In a screw-driven lift this part joins the ball nut to the carriage. With the screw's axis as datum, the carriage plate's face is 31 mm in front, with four M8 screws at x ±97, 10 and 30 mm above the nut's flange. The column's face is 34 mm behind, and spacer bars stand at x ±110. The nut has a 40 mm body and, below, a flange with six M6 screws on a 51 mm circle at −45, 0, 45, 135, 180 and 225°. The lift weighs 1.5 kN, and the drive can push with 7 kN. Two inductive sensors, rated 4 mm on all metals and standing 3.5 mm out of the column at x −70, must detect the part at 1.5 mm. 200 a year.

The space is a slot between carriage and column, so a plain block fits best: 6061 flat bar of 60 × 40 mm, sawn to 216 mm. That leaves 2 mm to each spacer bar and 5 mm to the column. The bar's back then passes the sensors at 1.5 mm and is their target.

The block sits on top of the nut's flange, so the lift's weight presses on metal and not on the M6 screws. A 40 mm bore through the full height centres the nut, with a small lead-in below.

At 7 kN the 31 mm offset makes 217 N m on the carriage joint. When the drive pushes up, the lower two M8 screws take about 3.3 kN each, in threads 18 mm deep. Bore and threads are cut on the mill.

The model, in CadQuery:

```python
"""Nut yoke. Joins the ball nut to the carriage; the screw's axis is z."""

import math
import cadquery as cq

PITCH = {3: 0.5, 4: 0.7, 5: 0.8, 6: 1, 8: 1.25, 10: 1.5, 12: 1.75, 16: 2, 20: 2.5}
RAM = 160
GROUND = 0.4  # taken off the carriage plate's face after welding
CARRIAGE_T = 20 - GROUND
SPACER_T = 25
BLOCK_H = 40
UPRIGHT_Y = RAM / 2 + CARRIAGE_T + SPACER_T + BLOCK_H
SCREW_Y = UPRIGHT_Y - 34
FIXED_Z = 128
FIXED_L = 35
BUFFER_H = 12
NUT_D = 40
NUT_FLANGE = 12
NUT_CIRCLE = 51
NUT_HOLES = (-45, 0, 45, 135, 180, 225)
NUT_Z = FIXED_Z + FIXED_L + BUFFER_H
YOKE_W, YOKE_D, YOKE_H, YOKE_Z = 216, 60, 40, NUT_Z + NUT_FLANGE
YOKE_SCREWS = [(x, YOKE_Z + z) for x in (-97, 97) for z in (10, 30)]


def polar(r, degrees):
    return r * math.cos(math.radians(degrees)), r * math.sin(math.radians(degrees))


def tapped_blind(places, size, depth):
    """A thread of this depth, with its core hole two pitches deeper and the drill's point.

    The holes run along the normal of the workplane that holds the places."""
    core, end = (size - PITCH[size]) / 2, depth + 2 * PITCH[size]
    section = [(0, 0), (size / 2, 0), (size / 2, depth), (core, depth), (core, end), (0, end + 0.6 * core)]
    tool = cq.Workplane("XZ").polyline(section).close().revolve(360, (0, 0), (0, 1)).val()
    return places.eachpoint(lambda loc: tool.moved(loc), useLocalCoordinates=True)


front = RAM / 2 + CARRIAGE_T - SCREW_Y
nut_screws = cq.Workplane("XY").pushPoints([polar(NUT_CIRCLE / 2, a) for a in NUT_HOLES])
yoke_screws = cq.Workplane("ZX", origin=(0, front, 0)).pushPoints([(z - YOKE_Z, x) for x, z in YOKE_SCREWS])

yoke = (
    cq.Workplane("XY")
    .box(YOKE_W, YOKE_D, YOKE_H, centered=(True, False, False))
    .translate((0, front, 0))
    .faces("<Z")
    .workplane(origin=(0, 0, 0))
    .hole(NUT_D)
    .faces("<Z")
    .edges("%CIRCLE")
    .chamfer(0.5)
    .cut(tapped_blind(nut_screws, 6, 15))
    .cut(tapped_blind(yoke_screws, 8, 18))
)

result = yoke
```
